This part joins a robot's wrist housing to the tilting vacuum gripper below it; 30 are needed a year. From its centre, the housing above has six M10 threads on a 136 mm circle, the first at 30°, with a 10 mm dowel at x = −68 and a 6 mm dowel at x = +68. Two side plates, 64 × 15 mm, hang below at y = ±35.5, each with M8 threads at x = ±22 and 6 mm dowels at x = ±11; each may be pushed along x with 680 N, 160 mm down. Valve bases stand on top, with M10 threads at x = ±131, y = 0, and 6 mm dowels at x = ±131, y = 24. All 6 mm dowels protrude 8 mm. The gripper must come off the housing from below, and the room is 320 × 200 mm.

Everything here meets on two parallel faces, so I mill the part from 20 mm aluminium plate and anodise it. The thickness comes from the housing's six M10 screws: their heads sink 10.5 mm into the underside, and 9.5 mm remains to clamp. The side plates' M8 screws go in from above, 9 mm deep, before the housing covers them.

The outline is 288 × 180 mm with 14 mm corner cuts, which gives each valve base a wing outside the housing.

For the housing and each side plate, one dowel gets a round reamed hole and the other a slot, 6.04 × 8 mm, pointing at the first. The slot sets the angle and takes up any error in spacing. Both side plates have their round hole at positive x, so their bearings line up. The bases' dowel holes are blind, 9 mm deep. A 6 mm hole at x = −33 drains the housing.

CAD program (build123d, mm):

```python
"""Adapter plate."""

import math
from build123d import *

LEAD_IN = 0.5                                   # chamfer of bores and outer edges
EDGE_BREAK = 0.3                                # chamfer of counterbores, clearance holes and openings
CLEAR = {3: 3.4, 4: 4.5, 5: 5.5, 8: 9, 10: 11, 16: 16.5}
HEAD_BORE = {5: 9.5, 8: 15, 10: 18}
DOWEL_D = 6
DOWEL_HOLE = 9
DOWEL_SLOT_W, DOWEL_SLOT_L = DOWEL_D + 0.04, 8  # the second dowel of a pair stands in a slot that points at the first
SIDE_T = 15
SIDE_GAP = 56
SIDE_SCREW_X = 22
SIDE_DOWEL_X = 11
PLATE_L, PLATE_W, PLATE_T, PLATE_CORNER = 288, 180, 20, 14
BOLT_CIRCLE, PLATE_SEAT, PLATE_DOWEL_D, DRAIN_X, DRAIN_D = 136, 10.5, 10, -33, 6
WING_X, WING_BORE, WING_SEAT = 131, 20, 13
WING_DOWEL_Y, SIDE_SEAT = 24, 9
SIDE_Y = (SIDE_GAP + SIDE_T) / 2


def on_circle(diameter, first, count=6):
    turns = [math.radians(first + k * 360 / count) for k in range(count)]
    return [(diameter / 2 * math.cos(a), diameter / 2 * math.sin(a)) for a in turns]


def corners(x, y):
    return [(-x, -y), (x, -y), (x, y), (-x, y)]


PLATE_BOLTS = on_circle(BOLT_CIRCLE, 30)
PLATE_DOWEL, CLOCKING_DOWEL = (-BOLT_CIRCLE / 2, 0), (BOLT_CIRCLE / 2, 0)      # of two sizes: the gripper goes on one way round only
WING_SCREWS = [(-WING_X, 0), (WING_X, 0)]
WING_DOWELS = [(-WING_X, WING_DOWEL_Y), (WING_X, WING_DOWEL_Y)]
SIDE_SCREWS = corners(SIDE_SCREW_X, SIDE_Y)
SIDE_DOWELS = corners(SIDE_DOWEL_X, SIDE_Y)
SIDE_HOLES = [(x, y) for x, y in SIDE_DOWELS if x > 0]      # both side plates are located at the hinge's end, so that their bushes are in line
SIDE_SLOTS = [((-x, y), (x, y)) for x, y in SIDE_HOLES]     # a slot's middle, and the hole that it points at
CLOCKING_SLOT = (CLOCKING_DOWEL, PLATE_DOWEL)
UP = (0, 0, 1)
DOWN = (0, 0, -1)
RIGHT = (1, 0, 0)
FAR = (0, 1, 0)


def facing(point, way):
    """A place at point whose z looks along way."""
    return Plane(point, x_dir=FAR if way[0] else RIGHT, z_dir=way).location


def level(points, z, way=UP):
    return [facing((x, y, z), way) for x, y in points]


def pilot(d):
    """The drill before a reamer."""
    return round(d - 0.2, 1)


def reamed(places, d, depth, under=0):
    """Chamfered H7 bores; a blind one is drilled further by under."""
    with Locations(*places):
        CounterSinkHole(d / 2, d / 2 + LEAD_IN, depth, 90)
        if under:
            Hole(pilot(d) / 2, depth + under)


def dowel_slots(slots, z, way):
    """Each clocks the piece about the round hole that it points at, and takes up the scatter of their distance."""
    for middle, hole in slots:
        with BuildSketch(Plane((*middle, z), x_dir=Vector(hole) - Vector(middle), z_dir=way)) as slot:
            SlotOverall(DOWEL_SLOT_L, DOWEL_SLOT_W)
        extrude(slot.sketch, -DOWEL_HOLE, mode=Mode.SUBTRACT)
        chamfer(edges(Select.LAST).filter_by_position(Axis.Z, z - 0.01, z + 0.01), LEAD_IN)


def drilled(places, d, depth):
    with Locations(*places):
        Hole(d / 2, depth)


def counterbored(places, d, seat, depth, bore=None):
    with Locations(*places):
        CounterBoreHole(CLEAR[d] / 2, (bore or HEAD_BORE[d]) / 2, seat, depth)


def break_rims(part, axis=Axis.Z):
    """Chamfers the outlines of the first and the last face along axis."""
    faces = part.faces().filter_by(axis).sort_by(axis)
    chamfer(faces[0].outer_wire().edges() + faces[-1].outer_wire().edges(), LEAD_IN)


def break_mouths(part, *axes):
    """Chamfers the holes and openings in the first and the last face along each axis."""
    rows = [part.faces().filter_by(axis).sort_by(axis) for axis in axes]
    chamfer([edge for row in rows for face in (row[0], row[-1]) for wire in face.inner_wires() for edge in wire.edges()], EDGE_BREAK)


with BuildPart() as plate:
    with BuildSketch() as outline:
        Rectangle(PLATE_L, PLATE_W)
        chamfer(outline.vertices(), PLATE_CORNER)
    extrude(amount=PLATE_T)
    break_rims(plate)
    counterbored(level(PLATE_BOLTS, 0, DOWN), 10, PLATE_SEAT, PLATE_T)
    counterbored(level(WING_SCREWS, 0, DOWN), 10, WING_SEAT, PLATE_T, WING_BORE)
    drilled(level([(DRAIN_X, 0)], 0, DOWN), DRAIN_D, PLATE_T)
    counterbored(level(SIDE_SCREWS, PLATE_T), 8, SIDE_SEAT, PLATE_T)
    break_mouths(plate, Axis.Z)
    reamed(level([PLATE_DOWEL], PLATE_T) + level([PLATE_DOWEL], 0, DOWN), PLATE_DOWEL_D, PLATE_T)
    # second dowel of the housing, and dowels of the side plates and the two bases
    dowel_slots([CLOCKING_SLOT], PLATE_T, UP)
    reamed(level(SIDE_HOLES, 0, DOWN), DOWEL_D, DOWEL_HOLE, 1)
    dowel_slots(SIDE_SLOTS, 0, DOWN)
    reamed(level(WING_DOWELS, PLATE_T), DOWEL_D, DOWEL_HOLE, 1)

result = plate.part
```
